Four thruster nozzles a year, for ammonia vapour. Datum: the satellite wall's outer face, on the thruster's axis. The wall has ribs 8 mm deep, but at the thruster it is a 2 mm skin with a 13 mm hole; a solar panel 1.6 mm thick lies on it with a 14 mm hole, and the cells leave a 50 mm circle free. Flush with the ribs' inner faces, 8 mm inboard of the datum, is a valve with an EPDM sealing ring and an M8×0.75 port, 6.5 mm deep. Its 0.22 mm orifice must go on metering the flow: 0.86 MPa upstream at 20 °C. We want about 55 mN.

The satellite's centre of mass is 125 mm inboard of the datum and 30 mm below the thruster's axis, and the thrust has to pass through it. The nozzle is fitted from outside, with a spanner, after the wall is closed.

The thrust line must drop 30 mm on its way to the centre of mass. From a throat 4 to 5 mm outside the wall that is atan(30/130) = 13°, so the jet leans 13° upward while the body stays straight.

I turn the nozzle from 316, which ammonia does not attack, then drill the jet on the slant. The throat is 0.5 mm: five times the orifice's area, so the orifice keeps control. Behind it is a 2.5 mm bore, and in front a cone with 30° to each side, about 3.5 mm long where the nozzle's flat tip ends it.

A 12 mm stem passes the wall and ends in 5 mm of M8×0.75 thread. The head is 26 mm across and starts 2.75 mm outside the wall, so before any facing it clears the panel by 1.15 mm. Two flats, 24 mm apart, take the spanner. They stand upright when the jet points up, and the stem's shoulder is faced at a trial fit until the nozzle comes tight in that position.

That facing can take up to one pitch, 0.75 mm, and brings the head in by as much. With a stem of 10 mm, which leaves 0.4 mm over the solar panel, the head could land on the panel with up to 0.35 mm still to go. So the stem is one pitch longer, 10.75 mm from head to shoulder, with the 5 mm of thread beyond it. The head ends 0.4 to 1.15 mm clear of the panel, and at most 5.75 mm enters the 6.5 mm port.

CAD program (CadQuery, mm):

```python
"""Nozzle. z = 0 is the wall's outer face; z points outward and y up. It screws into the valve, whose 0.22 orifice meters the vapour: about 55 mN at 20 C. Its shoulder is faced at a trial fit, so that the jet leans upward."""

import math
import cadquery as cq

PORT_D = 8
PORT_PITCH = 0.75
PORT_STUD = 5
LEAD = 0.4
RELIEF, RELIEF_W = 1.6, 1.2  # a thread's relief: what it takes off the diameter, in pitches, and its width
WALL_T = 8
# Heights before the shoulder is faced, which draws the head in by up to one pitch
NOZZLE_STEM, NOZZLE_D, NOZZLE_BACK, NOZZLE_RIM, NOZZLE_TIP, NOZZLE_FLAT, THROAT, CHAMBER = 12, 26, 2.75, 4.75, 9.75, 9, 0.5, 2.5
CHAMBER_END, THROAT_L, EXIT_L, EXIT_ANGLE = 4.25, 1.5, 5, 30
NOZZLE_CANT = 13  # the jets lean so that their thrust passes through the centre of mass of body and open truss, 30 below the thruster's axis
NOZZLE_FLATS = 24  # for a spanner; upright when the nozzle is tight


def turned(points):
    """A turned piece from the (radius, height) corners of its half section."""
    return cq.Workplane("XZ").polyline(points).close().revolve(360, (0, 0, 0), (0, 1, 0))


def relief(d, pitch, shoulder, way):
    """The ring that is cut away where a thread, which stands that way along z, meets its shoulder."""
    root, end = (d - RELIEF * pitch) / 2, shoulder + way * RELIEF_W
    return turned([(root, shoulder), (d / 2 + 1, shoulder), (d / 2 + 1, end), (root, end)])


back, flare = -WALL_T - PORT_STUD, EXIT_L * math.tan(math.radians(EXIT_ANGLE))

body = (
    cq.Workplane("XZ")
    .moveTo(0, NOZZLE_TIP)
    .lineTo(NOZZLE_FLAT / 2, NOZZLE_TIP)
    .radiusArc((NOZZLE_D / 2, NOZZLE_RIM), NOZZLE_D / 2 + 2)
    .lineTo(NOZZLE_D / 2, NOZZLE_BACK)
    .lineTo(NOZZLE_STEM / 2, NOZZLE_BACK)
    .lineTo(NOZZLE_STEM / 2, -WALL_T)
    .lineTo(PORT_D / 2, -WALL_T)
    .lineTo(PORT_D / 2, back + LEAD)
    .lineTo(PORT_D / 2 - LEAD, back)
    .lineTo(CHAMBER / 2, back)
    .lineTo(CHAMBER / 2, CHAMBER_END)
    .lineTo(0, CHAMBER_END + 0.75)
    .close()
    .revolve(360, (0, 0, 0), (0, 1, 0))
)

# from the throat's entry outward
jet = (
    turned([(0, -LEAD), (THROAT / 2, -LEAD), (THROAT / 2, THROAT_L), (THROAT / 2 + flare, THROAT_L + EXIT_L), (0, THROAT_L + EXIT_L)])
    .rotate((0, 0, 0), (1, 0, 0), -NOZZLE_CANT)
    .translate((0, 0, CHAMBER_END + 0.6))
)

flats = (
    cq.Workplane("XY")
    .rarray(NOZZLE_FLATS + NOZZLE_D, 1, 2, 1)
    .rect(NOZZLE_D, NOZZLE_D)
    .extrude(NOZZLE_TIP)
)

result = body.cut(relief(PORT_D, PORT_PITCH, -WALL_T, -1)).cut(jet).cut(flats)
```
